- Closes the electronics side of a meter's head and holds the window over its display. Datum: the face that seats on the housing; sizes run outwards.
- Housing: M98 x 1.5 internal thread. Its outer 4.6 mm is a plain 98.4 mm bore for a 95 x 2 mm O-ring.
- Lock screw: M4, with a 7 mm head, 56.8 mm from the axis, standing on the housing's face.
- Window: glass 70 x 5 mm on a 1 mm gasket that is squeezed to 0.8 mm. A ring, M74 x 1 and 6 mm thick, clamps it from inside through a 0.5 mm washer.
- Display: its 62 mm faceplate reaches 26.8 mm, with a visible field of 40 x 24 mm. Board screws at 35 mm radius reach 20.2 mm.
- Turned by hand, or with a 12 mm bar if it sticks.
- Wet, dusty rooms, -10 to 45 °C, IP65.
- 3,000 a year.

A cover with a grip, a window seat and a locking rim is mostly shape, so it is die cast in A380. Spigot and window seat are then turned in one chucking.

- **Window seat:** the lip lies at 34 mm, which puts the glass 1.4 mm in front of the faceplate. The pocket is 5 mm deep, so the glass stands 0.8 mm proud on its gasket and the ring clamps nothing else. The opening is 56 mm; the display's field measures 47 mm corner to corner.
- **Hollow behind the bezel:** a deep groove parts the window seat from the outer shell. Without it the metal would be over 13 mm thick there, and porous.
- **Seal:** the O-ring is squeezed radially, by 15%, so it still seals if the cover is backed off slightly to meet the lock screw.
- **Rim:** 108 mm wide, with 46 notches, at most 15° apart, for the screw's head.
- **Opening:** flutes for the hand, and a slot 13 mm wide and 6 mm deep for the bar.

CAD program (build123d, mm):

```python
"""Front cover."""

from build123d import *

CUT, FLIP = Mode.SUBTRACT, Rot(180, 0, 0)
STOCK = 0.6  # on the machined faces of castings
CORD_W = 2.8
COVER_M = 98
RING_M, RING_P = 74, 1
BARREL_D = 104
MOUTH_L = 4.6
RIM_D, RIM_L, SPIGOT_L, SPIGOT_BORE = 108, 13, 13, 91
RIBS, NOTCH_W, NOTCH_R, FLUTE_W, FLUTE_DEPTH = 48, 5.5, 52.5, 2, 1.8
FRONT_L, CROWN_D, CROWN_R, BEZEL_D, SIGHT_D, SIGHT_Z = 46, 99, 7, 84, 56, 36
WRENCH_W, WRENCH_DEPTH, WRENCH_ANGLE = 13, 6, -22.5
LIP_Z, WINDOW_BOSS_D, WINDOW_BOSS_Z, GUTTER_Z = 34, 80, 21.5, 38
WINDOW_D = 70
WINDOW_T = 5
GASKET_T = 1
WINDOW_Z = LIP_Z - 0.8 * GASKET_T - WINDOW_T
POCKET_Z = WINDOW_Z + 0.8  # the glass stands proud of its pocket, so that the ring clamps nothing else
SPIGOT_OUT = [(COVER_M - 2, -SPIGOT_L), (COVER_M, 1 - SPIGOT_L), (COVER_M, 0)]
COVER_GROOVE = (95, -MOUTH_L, CORD_W - MOUTH_L)
POCKET_IN = [(RING_M, WINDOW_BOSS_Z), (RING_M, POCKET_Z - 1), (RING_M - RING_P, POCKET_Z - 1), (RING_M - RING_P, POCKET_Z),
             (WINDOW_D + 0.4, POCKET_Z), (WINDOW_D + 0.4, LIP_Z)]


def turned(*steps, mode=Mode.ADD):
    """Revolves (diameter, z) steps about z, at each current location."""
    with BuildPart() as body:
        with BuildSketch(Plane.XZ):
            Polygon((0, steps[0][1]), *[(d / 2, z) for d, z in steps], (0, steps[-1][1]), align=None)
        revolve()
    add(body.part, mode=mode)


def rod(d, z0, z1, mode=Mode.ADD):
    turned((d, z0), (d, z1), mode=mode)


def tube(d, bore, z0, z1):
    with BuildPart() as body:
        rod(d, z0, z1)
        rod(bore, z0, z1, CUT)
    return body.part


def groove(d, z0, z1):
    add(tube(d + 10, d, z0, z1), mode=CUT)


def drafted(sketch, height, draft, mode=Mode.ADD):
    """Raises a sketch along z with draft, at each current location."""
    with BuildPart() as body:
        extrude(sketch, amount=height, taper=draft)
    add(body.part, mode=mode)


def rib_places(gap):
    """The pattern round a cover, with gaps in line with the opening slot."""
    return [Rot(0, 0, WRENCH_ANGLE + k * 360 / RIBS) for k in range(RIBS) if gap < k % (RIBS // 2) < RIBS // 2 - gap]


def cover_shell(*crown):
    """Spigot and notched rim, as cast, under the given crown."""
    with BuildSketch() as notch:
        Rectangle(4, NOTCH_W)
    with BuildPart() as shell:
        turned((COVER_M + 1, -SPIGOT_L - STOCK), (COVER_M + 1.6, -STOCK), (RIM_D, -STOCK), (RIM_D - 0.6, RIM_L), (BARREL_D, RIM_L), *crown)
        fillet(shell.edges().sort_by(Axis.Z)[-1], CROWN_R)
        with Locations(*[turn * Pos(NOTCH_R + 2, 0, RIM_L) * FLIP for turn in rib_places(0)]):
            drafted(notch.sketch, RIM_L + 1, 1, CUT)
    return shell.part


def bar(length, width, top, depth):
    """A drafted strip across a cover, where the opening bar lies."""
    with BuildPart() as strip:
        with BuildSketch(Plane.XY.offset(top)):
            Rectangle(length, width, rotation=WRENCH_ANGLE)
        extrude(amount=-depth, taper=3)
    return strip.part


def machine_spigot():
    turned(*SPIGOT_OUT, (2 * RIM_D, 0), (2 * RIM_D, 2 * FRONT_L), mode=Mode.INTERSECT)
    groove(*COVER_GROOVE)


def front_cover_casting():
    flute = Plane((CROWN_D / 2 - CROWN_R, 0, FRONT_L - CROWN_R), (0, -1, 0), (-1, 0, 1))
    with BuildPart() as cutter:
        with BuildSketch(flute), Locations((0, CROWN_R + 0.4 - FLUTE_DEPTH)):
            Polygon((-FLUTE_W / 2, 0), (FLUTE_W / 2, 0), (FLUTE_W, 3), (-FLUTE_W, 3), align=None)
        extrude(amount=CROWN_R, both=True)
    with BuildPart() as cover:
        add(cover_shell((CROWN_D, FRONT_L)))
        turned((SPIGOT_BORE, -SPIGOT_L - STOCK), (SPIGOT_BORE - 2, GUTTER_Z - 1), (SPIGOT_BORE - 4, GUTTER_Z), (WINDOW_BOSS_D + 3, GUTTER_Z),
               (WINDOW_BOSS_D + 1, GUTTER_Z - 1), (WINDOW_BOSS_D, WINDOW_BOSS_Z), (RING_M - 1.8, WINDOW_BOSS_Z),
               (RING_M - 2.4, POCKET_Z - STOCK), (WINDOW_D - 0.4, POCKET_Z - STOCK), (WINDOW_D - 1, LIP_Z - STOCK),
               (SIGHT_D, LIP_Z - STOCK), (SIGHT_D + 0.4, SIGHT_Z), (BEZEL_D, FRONT_L), mode=CUT)
        with Locations(*rib_places(1)):
            add(cutter.part, mode=CUT)
        add(bar(RIM_D, WRENCH_W, FRONT_L, WRENCH_DEPTH), mode=CUT)
    return cover.part


with BuildPart() as cover:
    add(front_cover_casting())
    machine_spigot()
    turned(*POCKET_IN, mode=CUT)

result = cover.part
```
